A cartridge heater, 8 mm in diameter and 230 long, lies in the front of each copper sealing bar. Your part holds it there and presses it into its bed.

The bar has an open channel along its whole 240 mm, 21 mm high and 8 deep. The heater is sunk to half its diameter in the channel's floor. Its axis runs 6.5 mm from one wall of the channel and 14.5 from the other. At one end the leads leave through a ceramic plug, 5.5 mm in diameter.

The bar cycles between room temperature and 250 °C, in vacuum, so the heater needs firm contact along its length and must not creep out endways. Nothing may stand out of the channel, as the pouch and a shield are close in front. A fitter must be able to change the heater from the front without loosening the bar. There are two bars per machine, so 240 a year.

Half the heater's surface faces away from the bar, so this strip has to carry heat as well as press. I make it of copper, which conducts well and grows with the bar. It is drawn stock, 240 × 20 × 8 mm, and fills the channel's depth flush, with 0.5 mm of play at each edge.

The underside touches in only two places: the heater's half-round bed and a heel 1.5 mm wide along the far edge. Between them it is relieved 0.3 mm. Without that, the strip could seat on the channel's floor and leave the heater loose.

Four countersunk M4 screws stand 8 mm from the heater's axis. The heel is 5.25 mm beyond them, so the heater gets 5.25 / 13.25 = 40% of their pull.

The bed's full width is 231 mm long, then narrows at both ends to a 6 mm neck. The plug passes the neck, but the 8 mm heater can't.

The model, in OpenSCAD:

```openscad
// Heater clamp. The heater's axis is x. The strip bears on the heater and on a heel; it is relieved between them, so that its screws squeeze the heater.

$fn = 96;
eps = 0.01;

CLEAR_M4 = 4.5;  // ISO 273, medium
BAR_L = 240;
HEATER_D = 8;
HEATER_L = 230;
HEATER_UP = 17.5;
CLAMP_W = 20;
CLAMP_T = 8;
CLAMP_UP = 13.5;
CLAMP_HEEL = 1.5;
CLAMP_RELIEF = 0.3;
CLAMP_SCREW_XS = [for (k = [-3, -1, 1, 3]) k * 32];
CLAMP_SCREW_UP = 9.5;
CLAMP_SINK = 9;
CLAMP_BED_L = HEATER_L + 1;
CLAMP_NECK = 6;  // the strip's bed narrows at both ends, so that the heater can't creep out

middle = CLAMP_UP - HEATER_UP;

module bed() {
    hull()
        for (x = [-1, 1] * CLAMP_BED_L / 2)
            translate([x, 0, 0])
                sphere(d = HEATER_D);
    rotate([0, 90, 0])
        cylinder(d = CLAMP_NECK, h = BAR_L + 2 * eps, center = true);
}

// A countersunk through hole, down from the origin.
module screw_hole(d, sink, depth) {
    cone = (sink - d) / 2;
    translate([0, 0, -depth - eps])
        cylinder(d = d, h = depth + 2 * eps);
    translate([0, 0, -cone])
        cylinder(r1 = d / 2, r2 = sink / 2 + eps, h = cone + eps);
}

difference() {
    translate([-BAR_L / 2, middle - CLAMP_W / 2, 0])
        cube([BAR_L, CLAMP_W, CLAMP_T]);
    translate([-BAR_L / 2 - eps, middle - CLAMP_W / 2 + CLAMP_HEEL, -eps])
        cube([BAR_L + 2 * eps, CLAMP_W, CLAMP_RELIEF + eps]);
    bed();
    for (x = CLAMP_SCREW_XS)
        translate([x, CLAMP_SCREW_UP - HEATER_UP, CLAMP_T])
            screw_hole(CLEAR_M4, CLAMP_SINK, CLAMP_T);
}
```
